- Keeps a cable's moulded rubber seal in the rear wall of an outdoor lamp.
- Datum: the wall's outer face, z = 0, with the cable on the origin.
- The seal's oblong flange, 12 mm in y by 9 in x, stands 0.8 mm out of its seat and must be pressed flush. The seat is 13.6 × 10.6.
- Behind the flange is a round tail, 5 mm across and 7 long, then flat twin lead, 3.1 mm wide in y.
- The lead already has a plug at its far end, so nothing can be threaded over it.
- ST2.9 screws at y = ±11 go into blind holes.
- Other openings in the wall begin at y = ±16.6; the wall's edge is 11 mm away in +x.
- A 100 N pull on the cable acts outward. Rain and frost; 100,000 a year.

With a plug on the lead, the plate has to go on from the side. A 3.6 mm slot slips over the 3.1 mm lead beyond the tail, then the plate slides up until its 5.4 mm hole surrounds the tail. The tail is 5 mm thick, so it cannot escape through the slot.

Flat sheet is enough, and one press stroke cuts outline, slot and holes. I use 5052-H32 aluminium, 1.9 mm thick and anodised against the weather.

The slot leaves a bridge only 8.3 mm wide on the closed side. Taken as a beam between the screws, 100 N gives 550 N·mm on 5 mm³, or 110 MPa, against a yield of about 190.

The plate measures 18 × 32 mm, which reaches past the seat on every side and stops 0.6 mm short of the neighbouring openings. It lies flat on the wall when tight, so the wall sets the seal's squeeze.

The part in CadQuery (millimetres):

```python
"""Cord clamp."""

import cadquery as cq

SEAL_TAIL_D = 5
CORD_SCREWS = [(0, -11), (0, 11)]
CORD_CLAMP_T = 1.9
SCREW_HOLE = 3.3

plate = (
    cq.Workplane("XY")
    .center(-2, 0)
    .rect(18, 32)
    .extrude(CORD_CLAMP_T)
    .edges("|Z")
    .fillet(4)
)

tail_hole = cq.Workplane("XY").circle(SEAL_TAIL_D / 2 + 0.2).extrude(CORD_CLAMP_T)
slot = cq.Workplane("XY").center(9, 0).rect(18, 3.6).extrude(CORD_CLAMP_T)
screw_holes = (
    cq.Workplane("XY")
    .pushPoints(CORD_SCREWS)
    .circle(SCREW_HOLE / 2)
    .extrude(CORD_CLAMP_T)
)

clamp = (
    plate.cut(tail_hole)
    .cut(slot)
    .edges("|Z")
    .edges(cq.selectors.BoxSelector((0, -2, 0), (18, 2, CORD_CLAMP_T)))
    .fillet(1)
    .cut(screw_holes)
)

result = clamp
```
